We need the top cover for the rear half of a low transport robot, 200 a year. Datum: floor level, midway between the drive wheels, x forward. It meets the front cover at x = 0 and lies on a flange at z = 174 whose outline reaches x = -524 and y = ±344. Posts with M5 threads stand at (-435, ±305) and (-511, ±65). The tyres rise to z = 202 beyond y = ±322. A deck comes down to z = 252 and must leave 25 mm for fingers. Lift parts sink through the cover as far back as x = -264 and out to y = ±198, and need 25 mm round them too. Each side carries a 22 mm push button with a 25 mm head at x = -95, z = 196. Antenna leads pass at (-390, ±275). A switch on the left must be reachable from x = -265 to -135, outboard of y = 274. Two tongues on the chassis at x = -94, y = ±235 hold the front end down: the cover slides forward onto them with catches that are cemented under its roof. It is used indoors and comes off for service.

A cover over half a metre long at 200 a year suits vacuum forming: one tool, no mould halves. I use 3 mm ABS with 3 degrees of draft on the walls, so that it releases.

Most of the hood stands at z = 222. That leaves 30 mm under the deck and gives the side walls enough height for the buttons: the head's top edge is at 208.5, below the 8 mm edge radius. Behind x = -412 it drops to a flat flange for the four tail screws. At the front seam a rounded hump carries the cover on over the inner half of each tyre.

The lift's opening starts at x = -295 and is 448 wide with 32 mm corners, so at least 26 mm stay free round the moving parts. The left side has a cut-out 130 long above z = 184, which a separate flap can close. The router trims all openings after forming, and a jig places the drilled holes.

The model, in FreeCAD:

```python
"""Rear hood."""

import math
import FreeCAD as App
import Part
from FreeCAD import Vector

SIDES = (1, -1)  # left, right
LEFT = Vector(0, 1, 0)
UP = Vector(0, 0, 1)
WALL = 3
DRAFT = 3
SEAM = 0.5
CLEAR = {3: 3.4, 4: 4.5, 5: 5.5, 6: 6.6, 8: 9, 10: 11}
TIP_X, SIDE_Y, END_R, CORNER_R = 540, 360, 660, 95
END_X, CORNER_Y = TIP_X - END_R, SIDE_Y - CORNER_R
CORNER_A = math.degrees(math.asin(CORNER_Y / (END_R - CORNER_R)))
CORNER_X = END_X + (END_R - CORNER_R) * math.cos(math.radians(CORNER_A))
FAR = 2 * END_R  # longer than any cut
BELT_Z1 = 174
TRIM = 12
SIDE_BUTTON_D = 22
COVER_INSET, HOOD_X0, HOOD_X1, HOOD_Z, HOOD_R, COVER_EDGE_R = 16, -412, -8, 222, 15, 8
COVER_Z = BELT_Z1 + 0.4
COLLAR_X, COLLAR_Y, COLLAR_R = 238, 240, 60
FLAP_X = -200
FLAP_L = 130
FLAP_Y = 274
FLAP_SILL = 184
FLAP_R = 8
HATCH_X0, HATCH_X1, HATCH_Y, HATCH_R = -295, 219, 224, 32  # 25 clear of all that sinks through it, ISO 13854's gap for a finger
HUMP_R, HUMP_Y0, HUMP_Y1, HUMP_EDGE_R = 119, 262, 312, 10
SIDE_BUTTON_X, SIDE_BUTTON_Z = -95, 196
ANTENNA_X = -390
ANTENNA_Y = 275
ANTENNA_HOLE = 8
TYRE_D = 190
TYRE_Y1 = 366
AXLE_Z = TYRE_D / 2
POST_INSET = 26
POST_Y = 65
POST_A = 35


def polar(r, angle, about=(0, 0)):
    return about[0] + r * math.cos(math.radians(angle)), about[1] + r * math.sin(math.radians(angle))


COVER_POSTS = [(-x, s * y) for s in SIDES for x, y in (
    polar(CORNER_R - POST_INSET, POST_A, (CORNER_X, CORNER_Y)),
    (END_X + math.sqrt((END_R - POST_INSET) ** 2 - POST_Y ** 2), POST_Y))]
HOOD_Z0 = BELT_Z1 - COVER_EDGE_R
HOOD_SIDE_Y = SIDE_Y - COVER_INSET - SEAM - (SIDE_BUTTON_Z - HOOD_Z0) * math.tan(math.radians(DRAFT))


def outline(arcs, z):
    """A closed outline of arcs (radius, start angle, end angle, centre), joined by straight lines."""
    points = [[Vector(*polar(r, a, about), z) for a in (a0, (a0 + a1) / 2, a1)] for r, a0, a1, about in arcs]
    edges = []
    for here, following in zip(points, [*points[1:], points[0]]):
        edges.append(Part.Arc(*here).toShape())
        if here[2].distanceToPoint(following[0]) > 1e-6:
            edges.append(Part.makeLine(here[2], following[0]))
    return Part.Wire(edges)


def rounded(x0, x1, y0, y1, r, z):
    """A rectangle with rounded corners."""
    return outline([
        (r, 0, 90, (x1 - r, y1 - r)),
        (r, 90, 180, (x0 + r, y1 - r)),
        (r, 180, 270, (x0 + r, y0 + r)),
        (r, 270, 360, (x1 - r, y0 + r)),
    ], z)


def plan(inset, z):
    """The robot's outline from above, drawn in by inset."""
    r, end_r = CORNER_R - inset, END_R - inset
    return outline([
        (r, CORNER_A, 90, (CORNER_X, CORNER_Y)),
        (r, 90, 180 - CORNER_A, (-CORNER_X, CORNER_Y)),
        (end_r, 180 - CORNER_A, 180 + CORNER_A, (-END_X, 0)),
        (r, 180 + CORNER_A, 270, (-CORNER_X, -CORNER_Y)),
        (r, 270, 360 - CORNER_A, (CORNER_X, -CORNER_Y)),
        (end_r, -CORNER_A, CORNER_A, (END_X, 0)),
    ], z)


def hood_outline(inset, z):
    """The hood's foot, drawn in by inset."""
    r, corner_r = HOOD_R - inset, CORNER_R - COVER_INSET - SEAM - inset
    front_x, front_y = HOOD_X1 - HOOD_R, SIDE_Y - COVER_INSET - SEAM - HOOD_R
    # the rear corners are tangent to the plan's corner arcs
    rear_x, gap = HOOD_X0 + HOOD_R, corner_r - r
    a = math.degrees(math.asin((-CORNER_X - rear_x) / gap))
    rear_y = CORNER_Y + gap * math.cos(math.radians(a))
    return outline([
        (r, 0, 90, (front_x, front_y)),
        (corner_r, 90, 90 + a, (-CORNER_X, CORNER_Y)),
        (r, 90 + a, 180, (rear_x, rear_y)),
        (r, 180, 270 - a, (rear_x, -rear_y)),
        (corner_r, 270 - a, 270, (-CORNER_X, -CORNER_Y)),
        (r, 270, 360, (front_x, -front_y)),
    ], z)


def collar_outline(inset, z):
    x, y = COLLAR_X - inset, COLLAR_Y - inset
    return rounded(-x, x, -y, y, COLLAR_R - inset, z)


def drafted(section, under):
    """A drafted block on a section, with its top edge rounded."""
    top = HOOD_Z - under
    draw_in = (top - HOOD_Z0) * math.tan(math.radians(DRAFT))
    block = Part.makeLoft([section(under, HOOD_Z0), section(under + draw_in, top)], True, True)
    rim = [e for e in block.Edges if e.CenterOfMass.z > top - 0.01]
    return block.makeFillet(COVER_EDGE_R - under, rim)


def holes(points, d, z0, z1):
    """Round holes along z, as a cutter."""
    return Part.makeCompound([Part.makeCylinder(d / 2, z1 - z0, Vector(x, y, z0)) for x, y in points])


def cover_form(under):
    """The solid whose face is the outside of both top covers (0) or their forming tools (WALL)."""
    hood = drafted(hood_outline, under)
    collar = drafted(collar_outline, under)

    slope = (HUMP_Y1 - HUMP_Y0) / HUMP_R
    apex, r = HUMP_Y0 + under * math.hypot(1, slope), HUMP_R - under
    edge_r = HUMP_EDGE_R - under
    about = (r - edge_r, apex + (r - edge_r) * slope + edge_r * math.hypot(1, slope))
    a = math.degrees(math.atan2(-1, slope))
    start, middle, end = [Vector(*polar(edge_r, angle, about), AXLE_Z) for angle in (a, a / 2, 0)]
    tip = Vector(0, apex, AXLE_Z)
    outer, centre = Vector(r, TYRE_Y1, AXLE_Z), Vector(0, TYRE_Y1, AXLE_Z)
    section = Part.Wire([
        Part.makeLine(tip, start),
        Part.Arc(start, middle, end).toShape(),
        Part.makeLine(end, outer),
        Part.makeLine(outer, centre),
        Part.makeLine(centre, tip),
    ])
    hump = Part.Face(section).revolve(Vector(0, 0, AXLE_Z), LEFT, 360)
    hump = hump.common(Part.makeBox(FAR, FAR, FAR, Vector(-FAR / 2, -FAR / 2, HOOD_Z0)))

    width = 2 * (TYRE_Y1 + TRIM)
    brim = Part.makeBox(FAR, width, 2 * TRIM, Vector(-FAR / 2, -width / 2, COVER_Z + WALL - under - 2 * TRIM))
    return brim.multiFuse([hood, collar, hump, hump.mirror(Vector(0, 0, 0), LEFT)]).removeSplitter()


def covers():
    outside, inside = cover_form(0), cover_form(WALL)
    p = Part.Face(plan(COVER_INSET, BELT_Z1 - WALL)).extrude(UP * HOOD_Z)
    p = p.common(outside).cut(inside)
    hatch = rounded(HATCH_X0, HATCH_X1, -HATCH_Y, HATCH_Y, HATCH_R, HOOD_Z - 2 * WALL)
    p = p.cut(Part.Face(hatch).extrude(UP * (4 * WALL)))
    return p.cut(holes(COVER_POSTS, CLEAR[5], BELT_Z1, HOOD_Z))


def flap_outline():
    half, far = FLAP_L / 2, SIDE_Y - COVER_INSET + FLAP_R - 1
    return rounded(FLAP_X - half, FLAP_X + half, FLAP_Y, far, FLAP_R, FLAP_SILL)


whole = covers()
p = whole.common(Part.makeBox(FAR, FAR, FAR, Vector(-SEAM - FAR, -FAR / 2, -FAR / 2)))
p = p.cut(holes([(ANTENNA_X, s * ANTENNA_Y) for s in SIDES], ANTENNA_HOLE, BELT_Z1, HOOD_Z))
for s in SIDES:
    way = Vector(0, s, math.tan(math.radians(DRAFT))).normalize()
    seat = Vector(SIDE_BUTTON_X, s * HOOD_SIDE_Y, SIDE_BUTTON_Z)
    p = p.cut(Part.makeCylinder(SIDE_BUTTON_D / 2 + SEAM / 2, 4 * WALL, seat - way * (2 * WALL), way))
p = p.cut(Part.Face(flap_outline()).extrude(UP * HOOD_Z))

result = p.removeSplitter()
Part.show(result)
```
